The owner of a 1:50 lowboy model can fit or remove a yellow warning sign at the trailer's tail, by hand and without tools.

Datum: midway between two sockets, at the height of their mouths, in mm.
- Sockets: at 22.3 either side, 2.18 across at the mouth, narrowing by 3° a side, 3.9 deep.
- Between them the frame's top stands 1.0 high out to 11.6 either side. Across it runs a groove 1.5 wide, with its floor at 0.1.
- The sign must grip although moulded sizes vary by up to 0.09 mm.
- The full-size panel is about 2.1 × 0.5 m.
- It should survive a 3 N knock at its top edge.
- 10,000 a year; indoors.

Grip has to come from the sockets' taper, so the legs end in matching 3° tapers, 3 mm long and 2.2 mm across at the top. There is no shoulder. A leg that is a little small simply sinks further until it wedges, and 0.9 mm of socket is left below for that. The panel's lower edge is at 1.1 mm and 1 mm thick, so it can sink into the frame's groove.

The panel is 43.2 × 10.1 mm. Posts of 2.2 mm run up its ends to 6.4 mm, with small straps that look like brackets.

It is moulded in yellow ABS, parted through the posts, so it needs no paint that would change the fit. A 3 N knock at 11.2 mm, shared by both legs, gives about 16 MPa. Struck at one end, that leg could see nearly twice as much, which should be tested.

CAD program (CadQuery, mm):

```python
"""Rear sign."""

import cadquery as cq

SIGN_POST = 2.2
SIGN_PEG = 3
SIGN_TAPER = 3
REAR_SIGN_Y = 22.3

post_y = REAR_SIGN_Y
post_top = 6.4
panel_half = REAR_SIGN_Y - 0.7
panel_z = (1.1, 11.2)
straps = (2.2, 5.4)

post_points = [(0, -post_y), (0, post_y)]
strap_points = [(side * (post_y - 1.3), z) for side in (-1, 1) for z in straps]

panel = (
    cq.Workplane("XY", origin=(0, 0, sum(panel_z) / 2))
    .box(1, 2 * panel_half, panel_z[1] - panel_z[0])
    .edges("|X")
    .fillet(0.3)
)

posts = cq.Workplane("XY").pushPoints(post_points).circle(SIGN_POST / 2).extrude(post_top)

pegs = (
    cq.Workplane("XY")
    .workplane(invert=True)
    .pushPoints(post_points)
    .circle(SIGN_POST / 2)
    .extrude(SIGN_PEG, taper=SIGN_TAPER)
)

strap_bars = cq.Workplane("YZ").pushPoints(strap_points).rect(2.6, 0.6).extrude(0.75, both=True)

result = panel.union(posts).union(pegs).union(strap_bars)
```
